This is the floor plate of a small indoor tracked robot, 300 a year. From midway between its two middle bars, x runs across and y rearward. Six sprung bars, 12.7 mm long in y and 6 mm thick, slide upright through it at x ±40.5, y 0 and ±47.5; a fixed 4-40 screw stands beside each at x ±48.5, in a rigid tube that reaches up to the next deck. Four columns with 6-32 screws stand at (±40.5, ±23.75). Fixed plates 6 mm thick, also at x ±40.5, enter it with tabs at y -70.85 to -58.15 and 57.3 to 63.3, and with a heel from y 66.6 rearward; the front plates also hook over its front edge at y -77, and its rear edge lies at y 70. Two 4-40 screws at x 0, y -56.75 and 60.75 hold the battery's carrier. A hand on the robot drives each bar's stop up against the underside with up to 40 N. The tracks leave 112 mm of width.

Every neighbour enters square to one plane, so a flat plate does the job. I take 6 mm acrylic and laser the outline and slots; the screw holes are drilled in a jig.

The plate is 107 x 147 mm with R6 corners, which leaves 2.5 mm to each track. The bars' slots are 13 x 6.3 mm, 0.3 mm over the bar, so that they slide. The fixed tabs get only 0.25 mm. The heel's slot is open at the rear edge, because the plate that stands in it runs on behind the deck.

Screw holes are 3.1 mm for 4-40 and 3.8 mm for 6-32. The narrowest web, between the rear tab's slot and the heel's notch, is 3.05 mm. Each bar's 40 N is taken close by: the tube round its screw stands only 8 mm away and passes the push to the next deck.

CAD program (CadQuery, mm):

```python
"""Lower deck."""

import cadquery as cq

SIDES = (-1, 1)  # the robot's right, then its left
NO4_HOLE = 3.1
NO6_HOLE = 3.8
SHEET = 6  # set to each lot's measured thickness before cutting: the slots follow it
TAB_PLAY, SLIDE_PLAY = 0.25, 0.3
DECK_W, DECK_R = 107, 6
DECK_REAR = 70
LOWER_FRONT = -77
PLATE_X = 40.5  # middle plane of nose plates, sliders, servo plates and standoffs
WHEEL_PITCH = 47.5
WHEEL_Y = (-WHEEL_PITCH, 0, WHEEL_PITCH)
DECK_POSTS = [(s * PLATE_X, e * WHEEL_PITCH / 2) for s in SIDES for e in (-1, 1)]
TAB_L = 12.7
NOSE_TAB_Y = -64.5
TONGUE_TAB_Y, TONGUE_TAB_L, HEEL_Y = 60.3, 6, 66.6
SLIDER_W = 12.7
GUIDE_X = 48.5
CELL_L = 50.5
SLEEVE = 0.25
CELLS = (4, 2)
PACK_L = CELLS[1] * CELL_L + 2 * SLEEVE
PACK_Y = 2
FOAM_FITTED = 3
BAY_L = PACK_L + 2 * FOAM_FITTED
TRAY_BAR = 10
TRAY_SCREWS = [(0, PACK_Y + e * (BAY_L + TRAY_BAR) / 2) for e in (-1, 1)]


def deck_outline(front):
    """What both decks share: the outline, the sliders' slots and the holes for guide screws and standoffs."""
    return (
        cq.Workplane("XY", origin=(0, (front + DECK_REAR) / 2, 0))
        .rect(DECK_W, DECK_REAR - front)
        .extrude(SHEET)
        .edges("|Z")
        .fillet(DECK_R)
        .faces(">Z")
        .workplane(origin=(0, 0, 0))
        .pushPoints([(s * PLATE_X, y) for s in SIDES for y in WHEEL_Y])
        .rect(SHEET + SLIDE_PLAY, SLIDER_W + SLIDE_PLAY)
        .cutBlind(-SHEET)
        .pushPoints([(s * GUIDE_X, y) for s in SIDES for y in WHEEL_Y])
        .hole(NO4_HOLE)
        .pushPoints(DECK_POSTS)
        .hole(NO6_HOLE)
    )


def tab_slots(y0, y1):
    """A slot on each side for a tab that runs from y0 to y1."""
    return (
        cq.Workplane("XY")
        .pushPoints([(s * PLATE_X, (y0 + y1) / 2) for s in SIDES])
        .rect(SHEET + TAB_PLAY, y1 - y0 + TAB_PLAY)
        .extrude(SHEET)
    )


deck = (
    deck_outline(LOWER_FRONT)
    .cut(tab_slots(NOSE_TAB_Y - TAB_L / 2, NOSE_TAB_Y + TAB_L / 2))
    .cut(tab_slots(TONGUE_TAB_Y - TONGUE_TAB_L / 2, TONGUE_TAB_Y + TONGUE_TAB_L / 2))
    .cut(tab_slots(HEEL_Y, DECK_REAR))
    .pushPoints(TRAY_SCREWS)
    .hole(NO4_HOLE)
)

result = deck
```
